A robot's head is turned by a small gear that must give way when someone forces the head round.

- It drives an acetal gear: module 1, 120 teeth, 20 degree pressure angle, 8 wide. The axes are 75 apart.
- It sits on a steel shaft, on a seat 11.95 in diameter with two flats, 10.2 apart.
- Torque reaches it only by friction, from two lining rings, 26 outside and 12 inside, pressed on its end faces. They slip at 1.25 N m, and then the gear has to turn on its seat.
- Indoor use, little or no grease; 2,000 a year.

The distance between the axes settles the teeth: 2 x 75 - 120 = 30 at module 1, a ratio of 4.

At the slipping torque the tooth force is 1.25 N m / 15 mm = 83 N. Over 8 mm of face that bends the teeth with about 29 MPa, which brass C360 carries easily. Brass also runs well on the steel seat when the clutch slips.

The root circle is 27.5 across, so the 26 mm linings bear on full flat faces and stay 0.75 inside the tooth roots. There is no key or set screw, as either would bypass the clutch. The bore is a plain 12, with 0.05 of play, so the shaft's flats don't drive it.

The blank is turned, reamed and faced, then hobbed.

The model, in CadQuery:

```python
"""Pan pinion. The clutch's linings grip its faces."""

import math
import cadquery as cq


def sin(degrees):
    return math.sin(math.radians(degrees))


def cos(degrees):
    return math.cos(math.radians(degrees))


SHAFT_D = 12
MODULE = 1
BACKLASH = 0.14
PINION_TEETH = 30
GEAR_W = 8


def spur_outline(teeth):
    """Involute teeth of module MODULE, 20 degrees; a tooth stands on +x."""
    pitch = MODULE * teeth / 2
    base, tip, root = pitch * cos(20), pitch + MODULE, pitch - 1.25 * MODULE

    def involute(r):
        return math.tan(math.acos(base / r)) - math.acos(base / r)

    def half(r):
        return math.degrees((math.pi * MODULE / 2 - BACKLASH) / (2 * pitch) + involute(pitch) - involute(max(r, base)))

    def at(r, side, k):
        angle = 360 * k / teeth + side * half(r)
        return (r * cos(angle), r * sin(angle))

    outline = cq.Workplane("XY").moveTo(*at(root, -1, 0))
    for k in range(teeth):
        outline = (
            outline.threePointArc(at(pitch, -1, k), at(tip, -1, k))
            .lineTo(*at(tip, 1, k))
            .threePointArc(at(pitch, 1, k), at(root, 1, k))
        )
        if k < teeth - 1:
            outline = outline.lineTo(*at(root, -1, k + 1))
    return outline.close()


pinion = (
    spur_outline(PINION_TEETH)
    .extrude(GEAR_W)
    .faces(">Z")
    .workplane(origin=(0, 0, GEAR_W))
    .hole(SHAFT_D)
)

result = pinion
```
